A 17-inch touch monitor sits behind the skin of a machine's control door. Design the part that holds it there; one goes on its left side and one on its right. The monitor is 350 mm wide, 304 mm high and 42 mm deep, and weighs 3.2 kg. Its front lies against the back of the skin, which is 1.5 mm DC01 steel. Each side of the monitor has two M4 threads, 9 mm deep, 27 mm behind its front and 110 mm above and below its middle. Beside the monitor 38 mm is free, over its full height. No screw heads may show on the outside of the door, and the monitor must come out for repair. The two parts share its weight of 31 N, and a hard press near one edge of the screen pulls one of them inward with about 50 N. Indoor air, 80 pieces a year.

An angle of 1.5 mm sheet does this job: one leg on the door, one along the monitor's side. It is laser cut and bent once. I use DC01 like the skin, so that it can be spot welded to it and powder coated with the door. That leaves no screw heads outside.

The foot is 18 mm wide and points away from the monitor. Beyond the bend, 15 mm of it is flat for the welding electrodes. The other leg is 36 mm deep, 9 mm more than the depth of the threads. Its two 4.5 mm holes take M4 screws from the side, so the monitor can be unscrewed.

At 250 mm long, the angle runs 15 mm past each screw. With the welds about 10 mm from the leg, a 50 N press bends the foot with 500 / (250 x 1.5² / 6) = 5 MPa. Both ends are alike, so one piece serves left and right.

The model, in OpenSCAD:

```openscad
// Monitor bracket.

$fn = 96;

eps = 0.01;

CLEARANCE_M4 = 4.5;
SHEET = 1.5;
MONITOR_SCREW_YS = [-110, 110];
MONITOR_SCREW_Z = -27;

DEPTH = 18;
HEIGHT = 9 - MONITOR_SCREW_Z;
WIDTH = 2 * (MONITOR_SCREW_YS[1] + 15);

// Points of an arc from angle a to angle b.
function arc(centre, r, a, b, steps = $fn / 4) =
    [for (i = [0 : steps])
        let (angle = a + (b - a) * i / steps)
        centre + r * [cos(angle), sin(angle)]];

// Sheet of thickness t with a square bend of inside radius r, or else t.
module folded(depth, height, t, r = undef) {
    inside = is_undef(r) ? t : r;
    outside = inside + t;
    centre = [outside, -outside];
    polygon(concat(
        [[depth, 0]],
        arc(centre, outside, 90, 180),
        [[0, -height], [t, -height]],
        arc(centre, inside, 180, 90),
        [[depth, -t]]
    ));
}

module monitor_screws(x) {
    for (y = MONITOR_SCREW_YS)
        translate([x, y, MONITOR_SCREW_Z])
            rotate([0, 90, 0])
                children();
}

difference() {
    rotate([90, 0, 0])
        linear_extrude(WIDTH, center = true)
            folded(DEPTH, HEIGHT, SHEET);

    // Clearance holes for the M4 monitor screws
    monitor_screws(-eps)
        cylinder(d = CLEARANCE_M4, h = SHEET + 2 * eps);
}
```
